A 3,000 kg chain hoist hangs from its top hook by this piece, which lies in a slot across the roof so that it costs almost no headroom. Two 16 mm pins, 76 mm apart, cross the slot, which is 48 mm wide at its floor, 26 mm below their axis, widens by a degree a side and ends 24 mm above it; midway between them the hook's 30 mm shank comes down, with its shoulder 26 mm above the pins' axis and, 25.5 mm below that shoulder, the face of a round nut 44 mm across and 20 mm high. With the hoist's own weight it carries 30.6 kN, and up to 49 when the overload clutch slips, it must not break below four times the rated load, dust, oil mist and hose water reach it, and 3,000 are to be made each year.

The yoke is a short beam: the nut pushes up in its middle, and the pins pull down at its ends. The hook fixes the bridge at 25.5 mm high, and the shank's 30.5 mm hole takes much of its width. So I make it 46.8 mm thick, which fills the slot to about 1 mm a side at the pins and also keeps their bending small.

Beside the hole, 15.3 kN at a lever of about 26 mm act on 1,770 mm³, or roughly 225 MPa. Four times the load needs a strong, tough steel: 42CrMo4, forged, hardened and tempered. A breaking test must confirm it.

Two legs reach 18 mm below the pins' axis, which leaves 8 to 10 mm of steel under each hole and at least 8 mm to the slot's floor. The nut sits between them in a 46 mm recess. Toward the ends the top slopes down, since the bending fades there. Seats, shank hole and pin holes are machined, and the rest stays as forged, under paint.

CAD program (CadQuery, mm):

```python
"""Yoke."""

import cadquery as cq

AXIS_Z = 691.5
TOP_HOOK_Z = 914
SLOT_W = 48
PIN_D = 16
PIN_SPAN = 76
PIN_Y = 120


def mirrored(side, x=1, y=1):
    """A closed outline from one of its sides; -1 names the coordinate that changes sign."""
    return [*side, *((x * u, y * v) for u, v in reversed(side)), side[0]]


HOOK_SHOULDER = 76.5
HOOK_END = 122
SHANK_D = 30
NUT_D = 44
NUT_H = 20
NUT_Y = HOOK_END - NUT_H
YOKE_TOP, YOKE_SEAT = (TOP_HOOK_Z - y - AXIS_Z - PIN_Y for y in (HOOK_SHOULDER, NUT_Y))
YOKE_L, YOKE_FOOT, YOKE_BORE, YOKE_RECESS = 112, -18, SHANK_D + 0.5, NUT_D + 2

FAR = 400  # past the end of any piece


def yoke_forging():
    """Carries the two suspension pins, whose axes lie on y = 0; y points up."""
    side = [(24, YOKE_SEAT - 3), (25, YOKE_FOOT), (YOKE_L / 2, YOKE_FOOT), (YOKE_L / 2, YOKE_TOP - 7.5), (24, YOKE_TOP + 3)]
    plan = (
        cq.Sketch()
        .polygon(mirrored(side, x=-1))
        .vertices("<X or >X")
        .fillet(12)
        .reset()
        .vertices(cq.selectors.BoxSelector((-26, -FAR, -1), (26, FAR, 1)))
        .fillet(3)
        .reset()
    )
    half = cq.Workplane("XY").placeSketch(plan).extrude(SLOT_W / 2 - 0.6, taper=5)
    return half.union(half.mirror("XY"))


above = cq.Workplane("XY").box(FAR, FAR, FAR, centered=(True, False, True)).translate((0, YOKE_TOP, 0))
recess = cq.Workplane("XZ", origin=(0, YOKE_SEAT, 0)).circle(YOKE_RECESS / 2).extrude(NUT_H)
shank_bore = cq.Workplane("XZ").circle(YOKE_BORE / 2).extrude(FAR / 2, both=True)
pin_bores = (
    cq.Workplane("XY", origin=(0, 0, -SLOT_W))
    .pushPoints([(-PIN_SPAN / 2, 0), (PIN_SPAN / 2, 0)])
    .circle((PIN_D + 0.03) / 2)
    .extrude(2 * SLOT_W)
)

result = yoke_forging().cut(above).cut(recess).cut(shank_bore).cut(pin_bores)
```
